An air cylinder at the knee is to carry its own valve alongside its barrel. The datum is the centre of the cylinder's front cap face, with distances running back along the barrel.

- The cap is 47 mm across, with a 1 mm chamfer round its edge. It has a centring nose 25 mm across and 2 mm high, with the rod passing through, and four M6 holes, 12 mm deep, on a 26 mm square. M6 × 12 screws are in stock.
- The valve weighs 175 g with its coils. Its base is 60 × 27 mm, it takes two M3 screws 50 mm apart, and the coils reach 74 mm each way from its middle.
- Nothing on the valve may stand ahead of the cap, where the rod's eye moves.
- Two cable ties round the barrel, 36 mm either side of the valve's middle, will steady it.

Allow for shocks of 10 g. Four a year.

An L-shaped strip does the job: a foot on the cap and an arm along the barrel. It is laser cut from 3 mm 5052, which takes the bend without cracking, and folded once. The strip is 38 mm wide.

A 25.2 mm hole in the foot fits over the nose and centres the bracket. Two diagonal 6.6 mm holes are enough to hold it, and the M6 × 12 screws reach 9 mm into the cap.

The arm stands 3.5 mm clear of the cap's side. The valve's middle is 88 mm back, so its front coil ends 14 mm behind the cap face. The arm is 127 mm long because the rear tie sits at 124. Two M3 holes are tapped straight into the sheet.

A 10 g shock is 17 N. At 88 mm this is 1.5 N·m on a 57 mm³ section, or 26 MPa in the arm even without the ties. The foot is weaker: the nose hole leaves 12.8 mm of its width, a 19 mm³ section, and the whole moment there would make 78 MPa. In the H32 temper the sheet yields at about 190 MPa, so it holds.

The model, in CadQuery:

```python
"""Knee valve bracket."""

import cadquery as cq


def both(*half):
    """A row of points or corners, followed by its mirror image in x."""
    return [*half, *((-x, *rest) for x, *rest in reversed(half))]


SHEET = 3
SLIP = 0.2  # play of a spigot or tube in a laser-cut hole
CLEAR = {3: 3.4, 4: 4.5, 5: 5.5, 6: 6.6, 8: 9}
BRACKET_STAND = 5
BRACKET_LENGTH = 127
BRACKET_WIDTH = 38
LEG_VALVE_AT = 88
LEG_VALVE_SCREWS = both((25, 0))

# The knee's ram
outside = 47
nose = 25
square = 26
screw = 6


def cap_holes(square):
    half = square / 2
    return both((half, -half), (half, half))


end = -square / 2 - 8
outer = outside / 2 + BRACKET_STAND + SHEET / 2
inner = outer - SHEET
bend = 2 * SHEET + SHEET / 2  # outside radius

# The bent strip, seen on edge
bracket = (
    cq.Workplane("XY")
    .moveTo(end, 0)
    .lineTo(outer - bend, 0)
    .threePointArc(
        (outer - bend + (bend - SHEET) * 0.5**0.5, SHEET - bend + (bend - SHEET) * 0.5**0.5),
        (inner, SHEET - bend),
    )
    .lineTo(inner, -BRACKET_LENGTH)
    .lineTo(outer, -BRACKET_LENGTH)
    .lineTo(outer, SHEET - bend)
    .threePointArc(
        (outer - bend + bend * 0.5**0.5, SHEET - bend + bend * 0.5**0.5),
        (outer - bend, SHEET),
    )
    .lineTo(end, SHEET)
    .close()
    .extrude(BRACKET_WIDTH / 2, both=True)
)

# Holes for the ram's nose and two of its cap screws
cap = cq.Plane((0, 0, 0), (1, 0, 0), (0, 1, 0))
bracket = bracket.cut(cq.Workplane(cap).circle((nose + SLIP) / 2).extrude(SHEET))
bracket = bracket.cut(
    cq.Workplane(cap).pushPoints(cap_holes(square)[::2]).circle(CLEAR[screw] / 2).extrude(SHEET)
)

# Holes for the valve's screws, from the face that the valve stands on
valve_seat = cq.Plane((outer, -LEG_VALVE_AT, 0), (0, 1, 0), (1, 0, 0))
bracket = bracket.cut(
    cq.Workplane(valve_seat).pushPoints(LEG_VALVE_SCREWS).circle(3 / 2).extrude(-SHEET)
)

result = bracket
```
